- One link of a robot finger, between two parallel hinges 28 mm apart. Datum: the rear hinge; y forward, z to the palm side.
- Behind: a tongue 4.8 wide, nose radius 3.7, 5.5 deep toward the back, with a 3.1 eye for an M3 thread-forming screw. Its stop block ends at y −2, its end face at y −6.
- In front: a fork with a 5.3 slot and the same two stops, 2 and 6 mm behind its hinge.
- Both hinges bend 0 to 90°.
- Round the rear screw, on the +x side: a torsion spring, 8.4 outside, 4.16 long when wound, wire 0.65, legs 8.5. The front hinge's spring rests one leg here, wound 45° when straight.
- A 0.7 mm line along the palm side pulls up to 30 N.
- Worst side load: 3 N, 86.5 mm from the datum.
- Room between neighbouring fingers: 20.5 mm.
- 80 a year, used indoors.

A fork at the rear and a tongue at the front let each link carry the next. The fork is 15 mm wide, and its 5.3 mm slot gives the tongue 0.25 mm a side. Its cheeks have 2.6 mm pilots in which the screw forms its own thread, so no nut is needed.

The spring sinks into the +x cheek, in a cup of 8.8 mm. The cup is 3.95 mm deep; with the side play that makes 4.2 mm, just enough for the wound coil. Skins of 0.9 mm remain round it, the thinnest place of the part.

The body is a round of 20 mm with a flat 6 mm above the hinge, which lands on the end face behind at 90 degrees. Under the flat runs the line's channel, 1.6 mm square, with mouths rounded to 2.5 mm so that the line never bends over an edge. A 2 mm hole along the back stays empty.

PLA, printed on the flat, puts the line's pull along the layers. Pilots and eye are drilled in a jig.

The model, in CadQuery:

```python
"""Standard segment."""

import math
import cadquery as cq

THICK = 17  # from the back to the flat
AXIS_Z = 11  # every hinge lies so far above the back
FACE = THICK - AXIS_Z  # palm-side flat above the hinge
ROUND_R = 10  # a digit is a round of 20 with a flat pad on its palm side
ROUND_Z = ROUND_R - AXIS_Z
PAD_W, PAD_R = 16.5, 1.2
SET_BACK = FACE  # end face behind the next hinge: the next flat lands on it at full bend
STANDARD = 28
FORK_W, FORK_END, SHOULDER, LIP = 15, 5.3, 5.5, 4.3
CHEEK_TOP, CHEEK_R = 5.3, 5  # high enough to cover the spring
HEEL, HEEL_Z = 2, -5.6  # the fork's closed back ends here, against the stop block
TONGUE_W, TONGUE_R = 4.8, 3.7
TONGUE_BACK, NOSE_ANGLE = 5.5, 45  # the tongue is deeper behind its eye, against side knocks
SIDE_PLAY, END_PLAY = 0.25, 0.3
SLOT_W, SLOT_R = TONGUE_W + 2 * SIDE_PLAY, TONGUE_R + END_PLAY
LEAD_IN = 0.3
EYE_D = 3.1  # the tongue runs free on the screw
PILOT_D = 2.6  # the screws form their own thread
MOUTH_D = 3.4  # countersinks of the hinge holes
SPRING_WIRE, SPRING_OD, SPRING_LEG = 0.65, 8.4, 8.5
SPRING_OPEN = 30  # a 210-degree spring: wound up by so much, it has five whole turns, and its legs lie in one line
SPRING_X = TONGUE_W / 2 + 0.05 + SPRING_WIRE / 2  # the inner leg lies beside the tongue
CUP_D, CUP_WALL = SPRING_OD + 0.4, 0.9  # the cup guides the coil
HUB_D, HUB_H = 6, 0.8  # a cone on its floor, inside the coil, takes the screw's thread
PRELOAD = 45
SLIT_ANGLE = PRELOAD - SPRING_OPEN
LEG_SEAT, LEG_SEAT_L = 1.4, SPRING_LEG + 0.3
FLEXOR_D, FLEXOR_Z = 1.6, 4  # square channel under the flat
BELL_R, BELL_Y = 2.5, 7.9  # its roof ends in rounds, so far from the hinge; at full bend the line wraps each by 45 degrees
FLEXOR_FLOOR, FLEXOR_ROOF = FLEXOR_Z - FLEXOR_D / 2, FLEXOR_Z + FLEXOR_D / 2
BACK_HOLE_D, BACK_HOLE_Z = 2, -8.5  # an empty hole along the back, right through from the heel to the end of the front stop block


def at(frame, x=0, y=0):
    return (frame * cq.Location((x, y, 0))).toTuple()[0][:2]


def hinge_holes(part, width, diameter):
    """Countersunk holes from both sides to the middle."""
    for plane, x in (("ZY", -width / 2), ("YZ", width / 2)):
        side = cq.Workplane(plane, origin=(x, 0, 0))
        part = part.copyWorkplane(side).cskHole(diameter, MOUTH_D, 90, depth=width / 2)
    return part


def digit(length):
    """A bar of the digit's section, well beyond both ends."""
    above = cq.Workplane(origin=(0, 0, FACE - PAD_R / 2)).box(
        2 * ROUND_R, 4 * length, ROUND_R, centered=(True, True, False)
    )
    pad = (
        cq.Workplane()
        .box(PAD_W, 4 * length, FACE, centered=(True, True, False))
        .edges("|Y")
        .fillet(PAD_R)
    )
    return (
        cq.Workplane("XZ", origin=(0, 0, ROUND_Z))
        .circle(ROUND_R)
        .extrude(2 * length, both=True)
        .cut(above)
        .union(pad)
    )


def tongue_rim(play=0):
    """Outline in y and z, from the heel to the nose: round the hinge in front, and from there on a tangent to the deeper back."""
    r, back, angle = TONGUE_R + play, TONGUE_BACK + play, math.radians(NOSE_ANGLE)
    corner = r - (back - r * math.tan(angle / 2)) * math.tan(angle)
    trim = HEEL * math.tan(angle / 2)
    return (
        cq.Workplane("YZ")
        .moveTo(-HEEL, -back)
        .lineTo(corner - trim, -back)
        .tangentArcPoint(
            (corner + trim * math.cos(angle), -back + trim * math.sin(angle)), relative=False
        )
        .lineTo(r * math.cos(angle), -r * math.sin(angle))
    )


def lug():
    """A tongue about its hinge, with the block behind it that stops the next segment when straight."""
    root = -SET_BACK - 1
    part = (
        tongue_rim()
        .threePointArc((TONGUE_R, 0), (0, TONGUE_R))
        .lineTo(root, TONGUE_R)
        .lineTo(root, -AXIS_Z)
        .lineTo(-HEEL, -AXIS_Z)
        .close()
        .extrude(TONGUE_W / 2, both=True)
        .edges()
        .filter(
            lambda e: abs(e.Center().x) > 1
            and e.Center().y > root + 0.1
            and e.Center().z > -TONGUE_BACK - 0.1
        )
        .chamfer(LEAD_IN)
    )
    return hinge_holes(part, TONGUE_W, EYE_D)


def flexor_channel(floor, roof_from, roof_to):
    """The room of the line's channel: from the floor's points up to the flat, less a roof with round ends."""
    top = FLEXOR_ROOF + BELL_R
    roof = (
        cq.Workplane("YZ")
        .center((roof_from + roof_to) / 2, top)
        .slot2D(roof_to - roof_from + 2 * BELL_R, 2 * BELL_R)
        .extrude(FLEXOR_D, both=True)
    )
    return (
        cq.Workplane("YZ")
        .polyline([*floor, (floor[-1][0], top), (floor[0][0], top)])
        .close()
        .extrude(FLEXOR_D / 2, both=True)
        .cut(roof)
    )


def back_hole(start, end):
    return (
        cq.Workplane("XZ", origin=(0, start, BACK_HOLE_Z))
        .circle(BACK_HOLE_D / 2)
        .extrude(start - end)
    )


def leg_seat():
    """The room of a spring's inner leg, in the end face beside the tongue. The leg's tip presses on its floor; the mouth is flared as a lead-in."""
    floor, outside, throat = -SPRING_OD / 2, 1 - SET_BACK, -SET_BACK - 0.8
    return (
        cq.Workplane("YZ", origin=(TONGUE_W / 2, 0, 0))
        .polyline([
            (outside, floor - LEG_SEAT), (outside, floor + 2 * LEG_SEAT), (throat, floor + LEG_SEAT),
            (-LEG_SEAT_L, floor + LEG_SEAT), (-LEG_SEAT_L, floor), (throat, floor),
        ])
        .close()
        .extrude(LEG_SEAT)
    )


def spring_cup():
    """The room of a spring in the +x cheek. The spring goes into the tongue's slot first, and from there sideways into the cup."""
    depth, floor = FORK_W / 2 - CUP_WALL, -SPRING_OD / 2

    # toward the back, which is printed last, it closes at 45 degrees to a short bridge
    wide, rise = CUP_D / 2 / math.sqrt(2), CUP_D / 5
    cup = (
        cq.Workplane("YZ", origin=(-SLOT_W / 2, 0, 0))
        .moveTo(wide, -wide)
        .threePointArc((0, CUP_D / 2), (-wide, -wide))
        .lineTo(rise - wide, -wide - rise)
        .lineTo(wide - rise, -wide - rise)
        .close()
        .extrude(depth + SLOT_W / 2)
    )

    # the outer leg presses on the floor of this slit, whose other side lies level with the layers
    seat = cq.Location((0, 0, 0), (0, 0, 1), SLIT_ANGLE) * cq.Location((0, floor, 0))
    top = at(seat, LEG_SEAT_L, LEG_SEAT)
    slit = (
        cq.Workplane("YZ", origin=(depth, 0, 0))
        .polyline([at(seat), at(seat, LEG_SEAT_L), top, (0, top[1])])
        .close()
        .extrude(SLOT_W / 2 - LEG_SEAT - depth)
    )

    hub = cq.Solid.makeCone(
        HUB_D / 2, HUB_D / 2 - HUB_H, HUB_H, cq.Vector(depth, 0, 0), cq.Vector(-1, 0, 0)
    )

    # the inner leg sweeps through this relief, whose floor holds it in line until the hinge is joined
    ledge, out = floor - END_PLAY, -FORK_END - 1
    relief = (
        cq.Workplane("YZ")
        .polyline([(0, ledge), (-LEG_SEAT, 0), (-LEG_SEAT, FACE), (out, FACE), (out, ledge)])
        .close()
        .extrude(SPRING_X + SPRING_WIRE)
    )
    return cup.union(slit).cut(hub).union(relief)


def forked(blank):
    """Cuts the fork, closed on the back, into the rear end of the blank."""
    out = ROUND_R + 2

    # cheeks, heel and the chamfered lip
    around = (
        cq.Workplane("YZ")
        .moveTo(LIP, CHEEK_TOP)
        .lineTo(CHEEK_R - FORK_END, CHEEK_TOP)
        .tangentArcPoint((-FORK_END, CHEEK_TOP - CHEEK_R), relative=False)
        .lineTo(-FORK_END, HEEL_Z + FORK_END - HEEL)
        .lineTo(-HEEL, HEEL_Z)
        .lineTo(-HEEL, -out)
        .lineTo(-out, -out)
        .lineTo(-out, FACE + 1)
        .lineTo(SHOULDER, FACE + 1)
        .lineTo(SHOULDER, FACE)
        .close()
        .extrude(out, both=True)
    )

    # shoulders
    shoulders = (
        cq.Workplane(origin=(0, SHOULDER - out / 2, 0))
        .rarray(FORK_W + ROUND_R, 1, 2, 1)
        .rect(ROUND_R, out)
        .extrude(out, both=True)
    )

    # slot for the tongue
    slot = (
        tongue_rim(END_PLAY)
        .tangentArcPoint((SLOT_R, 0), relative=False)
        .lineTo(SLOT_R, CHEEK_TOP)
        .lineTo(-out, CHEEK_TOP)
        .lineTo(-out, -out)
        .lineTo(-HEEL, -out)
        .close()
        .extrude(SLOT_W / 2, both=True)
    )

    part = blank.cut(around).cut(shoulders).cut(slot).cut(spring_cup())
    # both cheeks take the thread, so the screw goes in from either side
    return hinge_holes(part, FORK_W, PILOT_D)


def segment(length):
    end = length - SET_BACK
    blank = (
        cq.Workplane(origin=(0, -FORK_END - 1, 0))
        .box(2 * ROUND_R + 2, end + FORK_END + 1, 2 * THICK, centered=(True, False, True))
        .union(lug().translate((0, length, 0)))
        .intersect(digit(length))
    )
    floor = [(0, FLEXOR_FLOOR), (end - 2, FLEXOR_FLOOR), (end, TONGUE_R), (end + 1, FACE)]  # it rises to the tongue's top
    return (
        forked(blank)
        .cut(flexor_channel(floor, BELL_Y, length - BELL_Y))
        .cut(back_hole(-HEEL, length - HEEL))
        .cut(leg_seat().translate((0, length, 0)))
    )


result = segment(STANDARD)
```
